A right-angle gear head has to be held beside the end of a robot's arm. The arm is a 20 mm square aluminium bar, extruded to ±0.25 mm. Take its axis as the datum, with x across the arm and y toward the robot's open side.

The head is 36 mm square, and its input axis runs parallel to the bar at x 34, y -34. Its mounting face is therefore at y -16, from x 16 to 52. That face has two M4 threads, 7 mm deep, at x 25 and 43. The bar has an M4 thread across it, along y, at the same station.

The head's output lies along x, 16 mm further along the arm. It reacts with 21 N m about x and 11 N m about the arm's axis. It works outdoors in fair weather, and it hangs at the arm's far end, so keep it light. Five a year.

The hard load is 21 N m about x, because it tries to rock the clamp along the bar. The one screw into the bar resists it with a lever of half the clamp's thickness. At 20 mm thick that is 21,000 / 10 = 2,100 N, about half of what a tightened M4 holds. At 12 mm it would be 3,500 N, with hardly anything left.

I mill an L from 6061 plate. One end surrounds the bar, with walls of about 6 mm; the other is a 19 mm deep leg over the head. M4 x 25 screws through that leg get 6 mm of thread in the head's 7 mm holes.

The bar's hole is 20.3 mm square, so it passes the largest bar. It sits 0.15 mm off the bar's axis, because the cross screw draws the bar against one wall and takes the play out. The outline's corners have a 4 mm radius, which an ordinary cutter leaves in the inner one; the square hole's corners are broached.

CAD program (CadQuery, mm):

```python
"""Head clamp. The bar's axis stands at x 0, y 12, so y here is 12 more than in the brief; z runs toward the arm's far end."""

import cadquery as cq

NEAR, FAR = -1, 1
SIDES = (NEAR, FAR)
CLEAR = {3: 3.4, 4: 4.5, 5: 5.5, 6: 6.6, 8: 9}
SCREW_Y = 22  # from the origin to the head's input axis, toward -y
ARM_BAR = 20
ARM_Y = -12
BAR_FIT = 0.3  # takes square bar to EN 755-4, 20 +- 0.25; the cross screw draws it to one wall
TOOL_OFFSET = 34
BRACKET_SQUARE = 32
BRACKET_R = 4
HEAD = 36
HEAD_CLAMP_T = 20
HEAD_CLAMP_LEG = 19
HEAD_SCREW_X = 9

BAR_AT, TOOL_AT = (0, -ARM_Y), (TOOL_OFFSET, -SCREW_Y)
BAR_HOLE_AT = (BAR_AT[0], BAR_AT[1] - BAR_FIT / 2)
HEAD_FACE_Y = TOOL_AT[1] + HEAD / 2
HEAD_SCREW_XS = [TOOL_OFFSET + s * HEAD_SCREW_X for s in SIDES]

side, end, leg = BRACKET_SQUARE / 2, TOOL_OFFSET + HEAD / 2, HEAD_FACE_Y + HEAD_CLAMP_LEG
top = BAR_AT[1] + side

bracket_screw_hole = (
    cq.Workplane("XZ", origin=(BAR_AT[0], top, HEAD_CLAMP_T / 2))
    .circle(CLEAR[4] / 2)
    .extrude(BRACKET_SQUARE / 2)
)

head_clamp_holes = (
    cq.Workplane("XZ", origin=(0, leg, HEAD_CLAMP_T / 2))
    .pushPoints([(x, 0) for x in HEAD_SCREW_XS])
    .circle(CLEAR[4] / 2)
    .extrude(HEAD_CLAMP_LEG)
)

result = (
    cq.Workplane("XY")
    .polyline([(-side, HEAD_FACE_Y), (end, HEAD_FACE_Y), (end, leg), (side, leg), (side, top), (-side, top)])
    .close()
    .extrude(HEAD_CLAMP_T)
    .edges("|Z")
    .fillet(BRACKET_R)
    .moveTo(*BAR_HOLE_AT)
    .rect(ARM_BAR + BAR_FIT, ARM_BAR + BAR_FIT)
    .cutBlind(HEAD_CLAMP_T)
    .cut(bracket_screw_hole)
    .cut(head_clamp_holes)
)
```
